This part closes the front of a small servo motor and ties it to the machine. Measure rearward from the mounting face, with y up.

The machine has a socket for a 60 j6 pilot, 2.5 mm high, and M5 threads at 45° on a 75 mm circle. Stay within 78 mm square. The motor housing starts at 9 mm. Its 57.5 mm bore is sealed by a 1.5 mm O-ring, and it has M3 threads at (±17, 30) and (±30, −17).

Inside go a 30 × 7 mm shaft seal, its back at 7.5 mm, and a 37 × 12 mm bearing from 9 to 21 mm. A plate on three M2.5 screws, 22 mm from the axis at 90, 210 and 330°, clamps the bearing; the screws reach 6.8 mm in. Shaft parts between seal and bearing turn within 20 mm diameter.

The bearing brings 500 N radially and 150 N axially; the body carries 7 N m. Expect water jets. We need 10,000 a year.

The bearing sits in a hub that also fills the housing's 57.5 mm bore, so the wall round it is 10 mm thick. Pressure casting tends to trap gas in so thick a wall, and the O-ring groove would cut into the pores. I use A356 from a gravity die, with 1 mm of stock on the turned faces.

The plate is 70 mm square, which leaves over 5 mm of metal outside the M5 holes. M3 heads sink into 6 mm counterbores 4 mm deep, clear of the machine, with 5 mm left beneath them.

A web with a 26 mm bore parts seal from bearing and clears the turning parts by 3 mm a side. The hub stops at 20.85 mm, so the bearing stands 0.15 mm proud and the clamp plate presses on it, not on the hub. The groove is 1.15 mm deep to the housing's bore and squeezes the O-ring 23%. The M2.5 threads are 7.5 mm deep for screws that reach 6.8 mm.

The part in CadQuery (millimetres):

```python
"""Front flange."""

import math
import cadquery as cq

FLANGE, FLANGE_T, FLANGE_R = 70, 9, 4
BOLT_CIRCLE, MOUNT_D = 75, 5.8
PILOT_D, PILOT_H = 60, 2.5
SCREW_A, SCREW_B = 17, 30
FLANGE_SCREWS = [(SCREW_A, SCREW_B), (-SCREW_A, SCREW_B), (SCREW_B, -SCREW_A), (-SCREW_B, -SCREW_A)]
M3_CLEAR = 3.4
M3_HEAD_BORE = 6
M3_HEAD_DEPTH = 4
M25 = 2.5
M25_CORE = 2.05
SLIP, LEAD_IN, LEAD_L, LEAD_R = 0.05, 0.5, 1.2, 0.4  # a spigot's play; chamfer; lead-in for the shaft seal
GROOVE_W = 2
GROOVE_DEPTH = 1.15
POURED_STOCK = 1
SPIGOT_D = 57.5
FRONT_BEARING, FRONT_AT = (12, 19.5, 37, 12, 1), 9  # 6301: bore, inner ring, outside, width, chamfer
FRONT_END = FRONT_AT + FRONT_BEARING[3]
HUB_END = FRONT_END - 0.15  # the outer ring stands proud by more than its width strays, so the keeper springs onto it
SEAL_D = 30
SEAL_FLOOR = 7.5
WEB_BORE = 26
FLANGE_GROOVE = 13
KEEPER_R = 22
KEEPER_TAP = 7.5
KEEPER_DRILL = 9
KEEPER_ANGLES = (90, 210, 330)


def polar(r, angle):
    return r * math.cos(math.radians(angle)), r * math.sin(math.radians(angle))


def turned(profile):
    """Revolves an outline of (radius, z) about z."""
    return cq.Workplane("XZ").polyline(profile).close().revolve(360, (0, 0, 0), (0, 1, 0))


def drilled(d, depth, core, core_depth):
    """A blind hole down from z = 0, with its drill's point: a thread of d over a deeper core hole."""
    return turned([(0, 0), (d / 2, 0), (d / 2, -depth), (core / 2, -depth), (core / 2, -core_depth),
                   (0, -core_depth - core / 2 / math.tan(math.radians(70)))])


def groove(bore, z):
    """The groove of a 1.5 O-ring that seals in that bore: squeezed 23%, filled 77%."""
    r = bore / 2 - GROOVE_DEPTH
    return [(r, z - GROOVE_W / 2), (bore, z - GROOVE_W / 2), (bore, z + GROOVE_W / 2), (r, z + GROOVE_W / 2)]


MOUNT_HOLES = [polar(BOLT_CIRCLE / 2, 45 + 90 * k) for k in range(4)]
KEEPER_SCREWS = [polar(KEEPER_R, a) for a in KEEPER_ANGLES]
FLANGE_FRONT = [(FLANGE, 0), (PILOT_D / 2, 0), (PILOT_D / 2, LEAD_IN - PILOT_H), (PILOT_D / 2 - LEAD_IN, -PILOT_H)]
FLANGE_BACK = [((SPIGOT_D - SLIP) / 2 - LEAD_IN, HUB_END), ((SPIGOT_D - SLIP) / 2, HUB_END - LEAD_IN), ((SPIGOT_D - SLIP) / 2, FLANGE_T), (FLANGE, FLANGE_T)]
SEAL_SEAT = [(SEAL_D / 2 + LEAD_R, -PILOT_H), (SEAL_D / 2, LEAD_L - PILOT_H), (SEAL_D / 2, SEAL_FLOOR), (WEB_BORE / 2, SEAL_FLOOR)]
BEARING_SEAT = [(WEB_BORE / 2, FRONT_AT), (FRONT_BEARING[2] / 2, FRONT_AT), (FRONT_BEARING[2] / 2, HUB_END - LEAD_IN), (FRONT_BEARING[2] / 2 + LEAD_IN, HUB_END)]

# The blank: a plate with the die's draft, and a round hub with stock to turn off
front, back = -PILOT_H - POURED_STOCK, HUB_END + POURED_STOCK
hub = cq.Workplane("XY", origin=(0, 0, front)).circle(PILOT_D / 2 + POURED_STOCK).extrude(back - front)
blank = (
    cq.Workplane("XY", origin=(0, 0, -POURED_STOCK))
    .sketch()
    .rect(FLANGE + 0.1, FLANGE + 0.1)
    .vertices()
    .fillet(FLANGE_R)
    .finalize()
    .extrude(FLANGE_T + 2 * POURED_STOCK, taper=1.6)
    .union(hub)
)

flange = (
    blank
    .intersect(turned([*FLANGE_FRONT, *SEAL_SEAT, *BEARING_SEAT, *FLANGE_BACK]))
    .cut(turned(groove(SPIGOT_D, FLANGE_GROOVE)))
)
flange = (
    flange
    .copyWorkplane(cq.Workplane("XY", origin=(0, 0, HUB_END)))
    .pushPoints(MOUNT_HOLES)
    .hole(MOUNT_D)
)
# The screw heads sink into the front; the pattern is symmetric about x = 0
flange = (
    flange
    .copyWorkplane(cq.Workplane(cq.Plane(origin=(0, 0, 0), xDir=(-1, 0, 0), normal=(0, 0, -1))))
    .pushPoints(FLANGE_SCREWS)
    .cboreHole(M3_CLEAR, M3_HEAD_BORE, M3_HEAD_DEPTH)
)
keeper_hole = drilled(M25, KEEPER_TAP, M25_CORE, KEEPER_DRILL)
for x, y in KEEPER_SCREWS:
    flange = flange.cut(keeper_hole.translate((x, y, HUB_END)))

result = flange
```
